- Brings current from a child's plug-in lead through the wall of a toy's motor housing.
- Datum: the socket's mouth. The plug has a sprung pin, 2 mm thick and 5.5 mm long.
- The socket stands in a hollow plastic stud, between ribs that leave a 5.1 mm bore. The mouth is level with the stud's tip, and the housing's outer face lies 9.25 mm below it.
- There the wall is ABS, 1.3 mm thick, with a 2.96 mm hole.
- Inside the wall lies a ready-wired solder tag, 0.3 mm thick, with a 3.2 mm hole in a 5.5 mm ring. It must be held tight, and no soldering iron may come near the plastic.
- Carries up to 0.5 A in use and 1.05 A with the motor stalled; a lead may be tugged or pushed with 10 N.
- 40,000 a year.

Nothing may be soldered in place, so the socket is its own rivet.

Its body is 5 mm across and 9.25 mm long, and its shoulder sits on the outside of the wall. A 3 mm tail goes through wall and tag, 1.6 mm together, and is rolled out into a rim 4.6 mm wide. That overlaps the tag's hole by 0.7 mm all round and clamps tag and wall in one stroke. The tail's end is hollow, 2.1 mm wide, so it rolls instead of having to be hammered against ABS.

The pin hole is 2 mm wide and 5.8 mm deep, so the plug seats on its grip and not on the pin's tip; a small chamfer leads it in. Two shallow grooves run round the body.

Brass C260 conducts well and stands the cold forming. Heading makes both hollow ends from wire with hardly any waste, where turning would cut most of the tail's stock away.

The model, in build123d:

```python
"""Motor socket. Its mouth lies on z = 0 and its tail points toward +z, so what the brief calls below the mouth is above it here."""

from build123d import *

STUD_LENGTH = 9.25
PLAY = 0.2  # of the chamfers at the mouth, inside and out
WALL = 1.3
PIN = 2
PIN_HOLE = 5.8
MOTOR_SOCKET, SOCKET_GROOVE, SOCKET_GROOVE_WIDTH, SOCKET_GROOVES = 5, 4.4, 0.8, (2.2, 4.8)
MOTOR_SOCKET_TAIL, TAIL_BORE, TAIL_ROLL, TAIL_ROLL_HEIGHT = 3, 2.1, 4.6, 0.45
LUG_THICKNESS = 0.3


def profile(*points):
    """Half a section through the z axis, from (radius, z) corners."""
    with BuildSketch(Plane.XZ) as sketch:
        Polygon(*points, align=None)
    return sketch.sketch


SOCKET_MOUTH = [(0, PIN_HOLE), (PIN / 2, PIN_HOLE), (PIN / 2, PLAY), (PIN / 2 + PLAY, 0)]


def motor_socket_profile(rolled):
    """Its hollow tail is rolled over a solder tag inside the shell; as headed, the tail is straight."""
    tail, bore, seat = MOTOR_SOCKET_TAIL / 2, TAIL_BORE / 2, STUD_LENGTH + WALL + LUG_THICKNESS
    end = seat + TAIL_ROLL_HEIGHT * (1 if rolled else (TAIL_ROLL**2 - TAIL_BORE**2) / (MOTOR_SOCKET_TAIL**2 - TAIL_BORE**2))
    rim = [(tail, seat), (TAIL_ROLL / 2, seat), (TAIL_ROLL / 2, end)] if rolled else [(tail, end)]
    return [*SOCKET_MOUTH, (MOTOR_SOCKET / 2 - PLAY, 0), (MOTOR_SOCKET / 2, PLAY), (MOTOR_SOCKET / 2, STUD_LENGTH), (tail, STUD_LENGTH), *rim,
            (bore, end), (bore, seat - LUG_THICKNESS), (0, seat - LUG_THICKNESS)]


rolled = True

with BuildPart() as part:
    revolve(profile(*motor_socket_profile(rolled)))
    for z in SOCKET_GROOVES:
        revolve(profile((SOCKET_GROOVE / 2, z), (MOTOR_SOCKET, z), (MOTOR_SOCKET, z + SOCKET_GROOVE_WIDTH), (SOCKET_GROOVE / 2, z + SOCKET_GROOVE_WIDTH)),
                mode=Mode.SUBTRACT)

result = part.part
```
